- An earthed ring buried in an epoxy bushing, so that the bare resin collar can't float to a dangerous voltage.
- x = 0 is the back of the bushing's flange. Flange: 124 mm across, to x = 20. Collar: 70 mm across, to x = 53. An earthed rubber cuff covers the collar from x = 41.
- Inside lies an energised stem in a hollow cone, 46 mm across at x = -3 and 36 at x = 52. A live 30 mm rod starts at x = 50.5.
- Keep clear of an O-ring groove 2.3 mm deep in the flange's back, and of four 13.5 mm bolt holes on a 100 mm circle.
- An earth lead's M5 ring fastens at the flange's rim, midway between two bolts. Its screw reaches 13.5 mm in, at 3 Nm.
- The bushing's mould must hold the piece by that terminal.
- Impulse 125 kV across the resin; 30,000 a year.

The ring has to shadow the collar's bare part and bring an earth connection out through the rim. One aluminium die casting does both.

The ring is nominally 3 mm thick on a 59 mm mean diameter and runs from x = 3 to 46. That laps the earthed cuff by 5 mm, so no bare strip is left between them. Both ends are rounded by 1.4 mm, because a sharp edge would concentrate the field in the resin. The wall thickens towards x = 11 from both ends, which gives the die its draft.

There an arm, 14 × 5 mm, leaves the ring between the bolt holes. A 10 mm boss along it gives metal round the thread. The arm ends 65 mm from the axis, 3 mm beyond the flange, so the ring terminal sits on metal. It is also stiff enough to carry the ring in the mould. The M5 hole is tapped 17 mm deep for the screw's 13.5.

CAD program (CadQuery, mm):

```python
"""Earth sleeve."""

from math import radians, tan
import cadquery as cq

DRILL_ANGLE = 140
FLANGE_D = 124
SLEEVE_D, SLEEVE_T, SLEEVE_FROM, SLEEVE_TO, SLEEVE_DRAFT = 59, 3, 3, 46, 0.6
ARM_X, ARM_T, ARM_W, ARM_PROUD, BOSS_D, BOSS_L = 11, 5, 14, 3, 10, 26
ARM_END = FLANGE_D / 2 + ARM_PROUD
ARM_TAP_DRILL, ARM_TAPPED, ARM_DRILLED = 4.2, 17, 20
EARTH_SCREW = 5


def drill_point(d):
    return d / 2 / tan(radians(DRILL_ANGLE / 2))


def sleeve_casting():
    """A ring with round ends, and the arm by which the bushing's mould holds it."""
    inside, outside, nose = (SLEEVE_D - SLEEVE_T) / 2, (SLEEVE_D + SLEEVE_T) / 2, SLEEVE_T / 2 - 0.1
    half = (
        cq.Sketch()
        .polygon([
            (SLEEVE_FROM, inside), (ARM_X, inside - 2 * SLEEVE_DRAFT), (SLEEVE_TO, inside),
            (SLEEVE_TO, outside), (ARM_X, outside + SLEEVE_DRAFT), (SLEEVE_FROM, outside),
            (SLEEVE_FROM, inside),
        ])
        .vertices("<X or >X")
        .fillet(nose)
    )
    ring = cq.Workplane("XZ").placeSketch(half).revolve(360, (0, 0, 0), (1, 0, 0))

    # looking in from the end of the arm; its width lies along z, which is this plane's own x
    arm_end = cq.Plane(origin=(ARM_X, ARM_END, 0), xDir=(0, 0, 1), normal=(0, -1, 0))
    arm = cq.Workplane(arm_end).slot2D(ARM_W, ARM_T).extrude(ARM_END - SLEEVE_D / 2)
    boss = cq.Workplane(arm_end).circle(BOSS_D / 2).extrude(BOSS_L).faces("<Y").edges().fillet(4)

    arm_root = cq.selectors.BoxSelector(
        (ARM_X - ARM_T, SLEEVE_D / 2, -ARM_W),
        (ARM_X + ARM_T, SLEEVE_D / 2 + SLEEVE_T, ARM_W),
        boundingbox=True,
    )
    return ring.union(arm).edges(arm_root).fillet(1).union(boss)


r, core = EARTH_SCREW / 2, ARM_TAP_DRILL / 2
hole = (
    cq.Workplane("XY", origin=(ARM_X, ARM_END, 0))
    .polyline([
        (0, 0), (r, 0), (r, -ARM_TAPPED), (core, -ARM_TAPPED), (core, -ARM_DRILLED),
        (0, -ARM_DRILLED - drill_point(ARM_TAP_DRILL)),
    ])
    .close()
    .revolve(360, (0, 0, 0), (0, 1, 0))
)

result = sleeve_casting().cut(hole)
```
